Two robot arms stand on this part, and it joins the tops of the four posts below. The datum is midway between the arm axes, at x = ±282 mm. Each arm's foot is 140 mm across, with six M8 bolts on a 120 mm circle, the first on the x axis, an 8 mm dowel on the same circle at 30° and a 60 mm pilot. At full stretch an arm tips its foot with 236 N m. The posts are at x = ±235, y = ±165, each with two M8 threads 30 mm apart in x. M6 pillars for a hood stand at x = ±99.5, y = -135 and 174, and M10 lifting eyes at x = ±99.5, y = -58. Cables for buttons and sensors pass down near the middle. The hood's walls leave 722 × 382 mm. Sixty a year.

The arms stand outboard of the posts, so the deck is a 536 × 360 mm plate with a lobe under each foot, 704 mm over both. It is 20 mm thick. The most loaded foot bolt is pulled with 2 × 236 / (6 × 0.06) = 1.3 kN, and the M8 threads run through all 20 mm. Beside the pilot bore, half the tipping moment bends what the bolt holes leave: 118,000 / 5,530 = 21 MPa.

The plate is aluminium 6061-T6, routed from the top in one set-up. Between the posts, twelve pockets 15 mm deep take out 4.4 kg and leave a 5 mm floor and 12 mm ribs. The ribs lie where the hood's pillars stand, and cross under the lifting eyes, so those threads run through full thickness. Four of the inner pockets have 50 mm holes for cables. Pilot bores and reamed dowel holes set both arms' positions in the same plate.

The model, in CadQuery:

```python
"""Deck. Its underside lies on z = 0; the datum midway between the arm axes is at x = 0, y = -70."""

import math
import cadquery as cq

CLEARANCE = {3: 3.4, 4: 4.5, 5: 5.5, 6: 6.6, 8: 9}
BASE_X = 282
BASE_Y = -70
FOOT_PCD = 120
FOOT_BOLTS = 6
FOOT_PILOT = 60
FOOT_DOWEL, FOOT_DOWEL_ANGLE = (8, 20), 30
FRONT, BACK = -270, 130
PILLAR_YS = (-205, 104)
LIFTING_EYE_Y = -128
CELL = 30
POST_X = 235
POST_YS = (-235, 95)
DECK_T = 20
DECK_POCKET = 15
DECK_LOBE = 70
DECK_CABLE = 50
DECK_RIB = 12
DECK_CELL = (2 * (POST_X - CELL) - DECK_RIB) / 4, (POST_YS[1] - POST_YS[0] + CELL - DECK_RIB) / 3  # from rib to rib


def polar(r, angle):
    return r * math.cos(math.radians(angle)), r * math.sin(math.radians(angle))


def ring_of(pcd, count, start=0):
    return [polar(pcd / 2, start + 360 * k / count) for k in range(count)]


def grid(xs, ys):
    return [(x, y) for x in xs for y in ys]


def both(value):
    return -value, value


def foot_dowel():
    return polar(FOOT_PCD / 2, FOOT_DOWEL_ANGLE)


MIDDLE = (FRONT + BACK) / 2


def hood_pillars():
    return grid(both(DECK_CELL[0]), PILLAR_YS)


def post_screws():
    return [(x + dx, y) for x, y in grid(both(POST_X), POST_YS) for dx in both(CELL / 2)]


def deck_pockets():
    """The lightening pockets, between ribs that run from arm to arm."""
    wide, long = DECK_CELL
    return (
        cq.Workplane("XY", origin=(0, MIDDLE, DECK_T - DECK_POCKET))
        .rarray(wide, long, 4, 3)
        .rect(wide - DECK_RIB, long - DECK_RIB)
        .extrude(DECK_POCKET)
        .edges("|Z")
        .fillet(10)
    )


def arms(spots):
    return [(side * BASE_X + x, BASE_Y + y) for side in both(1) for x, y in spots]


# Plate, with a lobe under each arm
half_x = POST_X + CELL + 3
lobes = (
    cq.Workplane("XY", origin=(0, MIDDLE, 0))
    .rect(2 * (BASE_X + DECK_LOBE), 2 * DECK_LOBE)
    .extrude(DECK_T)
    .edges("|Z")
    .fillet(40)
)
deck = (
    cq.Workplane("XY", origin=(0, MIDDLE, 0))
    .rect(2 * half_x, POST_YS[1] - POST_YS[0] + CELL)
    .extrude(DECK_T)
    .edges("|Z")
    .fillet(8)
    .union(lobes)
)

# Inner corners between plate and lobes
deck = (
    deck.edges("|Z")
    .edges(
        cq.selectors.BoxSelector(
            (-half_x - 1, MIDDLE - DECK_LOBE - 1, -1),
            (half_x + 1, MIDDLE + DECK_LOBE + 1, DECK_T + 1),
        )
    )
    .fillet(12)
)

deck = deck.cut(deck_pockets())

# Holes, all of them through
result = (
    deck.copyWorkplane(cq.Workplane("XY", origin=(0, 0, DECK_T)))
    .pushPoints(arms([(0, 0)]))
    .hole(FOOT_PILOT)
    .pushPoints(grid(both(DECK_CELL[0] / 2), (MIDDLE, MIDDLE + DECK_CELL[1])))
    .hole(DECK_CABLE)
    .pushPoints(arms(ring_of(FOOT_PCD, FOOT_BOLTS)))
    .hole(8)  # M8
    .pushPoints(arms([foot_dowel()]))
    .hole(FOOT_DOWEL[0])
    .pushPoints(post_screws())
    .hole(CLEARANCE[8])
    .pushPoints(hood_pillars())
    .hole(6)  # M6
    .pushPoints(grid(both(DECK_CELL[0]), [LIFTING_EYE_Y]))
    .hole(10)  # M10
)
```
